A crane-hung sheet lifter has an upright frame of square tube. This is the cross member near its foot. Positions are from the member's middle.

- It joins two posts, 40 mm square, whose facing sides are 540 mm apart.
- A strut 40 mm square stands on its top, centred 115 mm to the right, and pulls up with as much as 9.7 kN.
- Two arms, each 60 wide and 40 high, meet its front face at 243 left and 68 right. They carry an 18 kg pump centred 140 mm in front.
- An air tank hangs against its underside, from 185 left to 98 right.
- Two shelf brackets meet its rear face, 50 mm each side.
- All joints are permanent.
- Dry workshop; six a year.

The strut's pull decides the section. With ends free to turn, 9.7 kN at 385 and 155 mm from the posts bends the rail with 1,070 N m. A 40 x 40 x 3 hollow section has 4.7 cm³, which gives 228 MPa. That is nearly all of S235's yield, so I take S355. Welded ends lower the figure further.

Forty millimetres square also gives the pump arms a face of their own height and lies flush with the posts. A closed section takes the pump's 25 N m of twist without trouble.

The rail is sawn square to 540 mm and needs no other shaping, since everything is welded to its outside. The posts close both ends, so a 4 mm vent lets hot air out. I drill it in the underside at 202.5 mm right of the middle, between tank and post, where nothing covers it. It is painted with the frame.

CAD program (OpenSCAD, mm):

```openscad
// Bottom rail.

$fn = 96;

MAST_TUBE = 40;
WALL = 3;
POST_X = 290;
MID_POST_X = 115;
POST_IN = POST_X - MAST_TUBE / 2;
BOTTOM_RAIL_L = 2 * POST_IN;
VENT = 4;  // lets the air out of a tube that is welded shut
eps = 0.1;

module rounded_rectangle(w, h, r) {
    offset(r = r)
        square([w - 2 * r, h - 2 * r], center = true);
}

// Cold-formed hollow section, with corners of twice the wall.
module box_section(w, h, wall) {
    difference() {
        rounded_rectangle(w, h, 2 * wall);
        rounded_rectangle(w - 2 * wall, h - 2 * wall, wall);
    }
}

difference() {
    rotate([90, 0, 90])
        linear_extrude(height = BOTTOM_RAIL_L, center = true)
            box_section(MAST_TUBE, MAST_TUBE, WALL);

    translate([(MID_POST_X + POST_X) / 2, 0, -MAST_TUBE / 2 - eps])
        cylinder(d = VENT, h = 2 * WALL + eps);
}
```
